The sole is what a suction pool cleaner stands and slides on, and all floor dirt enters through it. Owners replace it by hand.

The datum is the floor and the upright axis. The sole covers a stiff tray whose rim is 156 mm across and lies between 3 and 5 mm up; above the rim the tray is 146 mm across. Four arches cross the tray on its diagonals, 29.4 mm wide at the floor and 13.5 mm high. In its middle is a square opening, 72.8 mm wide at the floor, with corners cut at 98.8 mm diameter.

Above that opening a loose plate, 71.7 mm square with an opening of up to 64.5 mm, has its underside at 17.5 mm. Its socket starts 16.5 mm up and narrows to 72 mm between two guides. The sole must keep it pressed up without rattle.

Dirt 10 mm thick and 20 mm wide must pass, at 3 to 9.5 m³/h. The liner underneath is soft vinyl, in chlorinated water. Make 30,000 a year.

It must wear well, spare the liner and stretch over a rim by hand. TPU of 95 Shore A does all three. It is to be injection moulded in a two-plate mould, with the soft lip stripped off the core. To strip, the lip must spread by 1.5 mm. So its outside leans out, from 160 mm across at 3 mm up to 160.2 mm at 7 mm: the other half forms it and frees it on opening. If it leaned in, to 159 mm at the top, the core's half of the mould would also shut it in from outside, and it couldn't spread at all.

The tread is 3 mm thick and 160 mm across, so it covers the tray's edge. A 2 mm lip reaches 1.5 mm in over the rim. To pass it, the lip stretches by 1.5/76.5 = 2 %.

The sole lines the tray's arches with 1.5 mm walls. That leaves four channels, 26 mm wide and 12 mm high, which pass the dirt asked for. Together they have 1,250 mm², so the full flow would run at 0.7 to 2.1 m/s.

The channels meet in a mouth 69 mm square. A 2 mm sleeve round it rises to 17.9 mm, 0.4 mm more than the plate allows. Its top edge is bevelled to enter the plate's socket. The sleeve itself hardly gives: to squash its four full-height walls, each 35 mm long, by 0.4/17.9 = 2.2 % would take about 300 N at a modulus of 50 MPa. The tread, held only at its rim, gives first: it sags by up to 0.4 mm at the mouth and works as the spring.

The model, in FreeCAD:

```python
"""Sole. A tread of 95 Shore A that covers the ballast tray from below, and snaps over its rim."""

import math
import FreeCAD as App
import Part
from FreeCAD import Vector

DRAFT = 0.6
HUB_UNDER = 16.5
SOLE_R, TREAD_T, SOLE_WALL = 80, 3, 1.5
PADS, CHANNEL_W, CHANNEL_H, CHANNEL_DRAFT = 4, 26, 12, 2
LIP_T, LIP_GRIP = 2, 1.5  # the lip snaps over the tray's rim; its outside leans out, so that it can spread and strip off the core
SLEEVE_T, SQUEEZE = 2, 0.4  # the sleeve round the mouth presses the loose plate up
TRAY_R = 73
TRAY_RIM_T = 2
TRAY_RIM_R = SOLE_R - LIP_T
WELL_HALF, WELL_R = 36.4, 49.4  # the tray's opening at the floor: half its width, and the radius that cuts its corners
ROOM_FLOOR = 20.5
PLATE_T = 3
SLEEVE_TOP = ROOM_FLOOR - PLATE_T + SQUEEZE
ORIGIN, X_AXIS, Z_AXIS = Vector(0, 0, 0), Vector(1, 0, 0), Vector(0, 0, 1)


def tan(degrees):
    return math.tan(math.radians(degrees))


def turned(points):
    """A solid of revolution about Z, from (radius, height) corners."""
    corners = [Vector(r, 0, z) for r, z in points]
    return Part.Face(Part.makePolygon(corners + corners[:1])).revolve(ORIGIN, Z_AXIS, 360)


def channels(wall=0):
    """The water channels between the pads or, with a wall, the arches over them."""
    height = CHANNEL_H + wall
    foot = (CHANNEL_W + CHANNEL_H * tan(CHANNEL_DRAFT)) / 2 + wall
    top = foot - height * tan(CHANNEL_DRAFT)
    corners = [Vector(0, -foot, 0), Vector(0, foot, 0), Vector(0, top, height), Vector(0, -top, height)]
    bar = Part.Face(Part.makePolygon(corners + corners[:1])).extrude(Vector(2 * SOLE_R, 0, 0))
    # the two long edges at the top
    edges = [e for e in bar.Edges if abs(e.CenterOfMass.z - height) < 1e-4 and abs(e.CenterOfMass.x - SOLE_R) < 1e-4]
    bar = bar.makeFillet(1 + wall, edges)
    bars = [bar.rotated(ORIGIN, Z_AXIS, (i + 0.5) * 360 / PADS) for i in range(PADS)]
    return bars[0].multiFuse(bars[1:]).removeSplitter()


def tapered(half, radius, z, height, draft):
    """A square block with its corners cut by a radius, that narrows upwards from z."""
    inset = height * tan(draft)
    top = half - inset
    block = Part.makeWedge(-half, z, -half, -top, -top, half, z + height, half, top, top)
    block = block.rotated(ORIGIN, X_AXIS, 90)
    return block.common(Part.makeCone(radius, radius - inset, height, Vector(0, 0, z)))


def well(inset=0, top=ROOM_FLOOR):
    """The tray's square opening, from the floor up or, with an inset, the mouth inside the sleeve."""
    return tapered(WELL_HALF - inset, WELL_R - inset, 0, top, DRAFT)


rim, tip = TREAD_T + TRAY_RIM_T, TRAY_RIM_R - LIP_GRIP
seat = turned([(0, TREAD_T), (TRAY_RIM_R, TREAD_T), (TRAY_RIM_R, rim), (tip, rim), (tip, rim + 0.6), (TRAY_RIM_R, rim + LIP_T + 0.2), (0, rim + LIP_T + 0.2)])
seat = seat.cut(channels(SOLE_WALL))

sole = channels(SOLE_WALL).common(Part.makeCone(TRAY_R + 0.3, TRAY_R, HUB_UNDER))
sole = sole.fuse(turned([(0, 0), (TRAY_RIM_R + 0.5, 0), (SOLE_R - 0.05, TREAD_T / 2), (SOLE_R, TREAD_T), (SOLE_R + 0.1, rim + LIP_T), (0, rim + LIP_T)])).removeSplitter()
sole = sole.cut(seat)
sole = sole.fuse(well(top=HUB_UNDER)).removeSplitter()
narrowing = HUB_UNDER * tan(DRAFT)
sole = sole.fuse(tapered(WELL_HALF - narrowing, WELL_R - narrowing, HUB_UNDER, SLEEVE_TOP - HUB_UNDER, 25)).removeSplitter()
sole = sole.cut(well(SLEEVE_T))
sole = sole.cut(channels())

result = sole.removeSplitter()
Part.show(result)
```
